This is the upper wall of a vacuum vessel, between a ceramic ring and the top plate. Take the ceramic's upper face as 0. The ring is 85 mm outside and 74 mm in the bore, with 0.25 mm chamfers. The top plate is a disc 73.16 mm across. Its underside must sit at 60.5 mm, square to the ceramic, and its rim ends at 66 mm. A carrier 60 mm across moves inside, at the same voltage as the wall. The air presses with 1 bar from outside. The part is joined to ceramic and plate in a vacuum furnace and later baked at 450 °C. The product allows 100 mm across. Quantity: 2,000 a year.

Squareness between the two ends matters most, then tightness. A flanged cup is deep drawn from 1.5 mm oxygen-free copper and its bottom trimmed off. That gives a seamless tube, 75 mm outside, with its flare in one piece. Turning it from bar would cut away most of the copper.

The lathe then makes both ends true. It faces 0.4 mm off the 84.5 mm flare, which leaves 1.1 mm and a brazing land 4.4 mm wide on the ceramic. It bores the other end to 73.2 mm over 5.5 mm. The bore leaves a ledge 0.6 mm wide, on which the plate lies at the right height without a fixture, with 0.04 mm of play for the filler.

The wall is 0.9 mm at that seat. Under 1 bar the hoop stress there is 0.1 × 37.5 / 0.9 = 4 MPa, low even for annealed copper, and the plate backs it.

The model, in FreeCAD:

```python
"""Can."""

import math

import FreeCAD as App
import Part
from FreeCAD import Vector

EDGE = 0.3  # broken edges
CAN_D, CAN_H = 75, 66
FLARE_D, FLARE_R = 84.5, 2
WALL = 1.5
FACED = 0.4  # turned off the flare, so that the two ends stand square
SEAT_D = 73.2
SEAT_L = 5.5


def bend(x, z, radius, start, end):
    """An arc in the XZ plane about (x, z), between two angles in radians."""
    points = [Vector(x + radius * math.cos(a), 0, z + radius * math.sin(a))
              for a in (start, (start + end) / 2, end)]
    return Part.Arc(*points).toShape()


inner = CAN_D - 2 * WALL
flare_top = WALL - FACED

# Both sides of the flare bend about the same centre
bend_x = CAN_D / 2 + FLARE_R
bend_z = flare_top + FLARE_R
bend_r = FLARE_R + WALL
faced_angle = math.pi + math.asin(bend_z / bend_r)  # where the inner bend meets z = 0
faced_x = bend_x + bend_r * math.cos(faced_angle)

flare = Part.makePolygon([
    Vector(bend_x, 0, flare_top),
    Vector(FLARE_D / 2, 0, flare_top),
    Vector(FLARE_D / 2, 0, 0),
    Vector(faced_x, 0, 0),
])
wall = Part.makePolygon([
    Vector(inner / 2, 0, bend_z),
    Vector(inner / 2, 0, CAN_H - SEAT_L),
    Vector(SEAT_D / 2, 0, CAN_H - SEAT_L),
    Vector(SEAT_D / 2, 0, CAN_H - EDGE),
    Vector(SEAT_D / 2 + EDGE, 0, CAN_H),
    Vector(CAN_D / 2 - EDGE, 0, CAN_H),
    Vector(CAN_D / 2, 0, CAN_H - EDGE),
    Vector(CAN_D / 2, 0, bend_z),
])
inner_bend = bend(bend_x, bend_z, bend_r, faced_angle, math.pi)
outer_bend = bend(bend_x, bend_z, FLARE_R, math.pi, 1.5 * math.pi)

profile = Part.Wire(flare.Edges + [inner_bend] + wall.Edges + [outer_bend])
can = Part.Face(profile).revolve(Vector(0, 0, 0), Vector(0, 0, 1), 360)

result = can
Part.show(result)
```
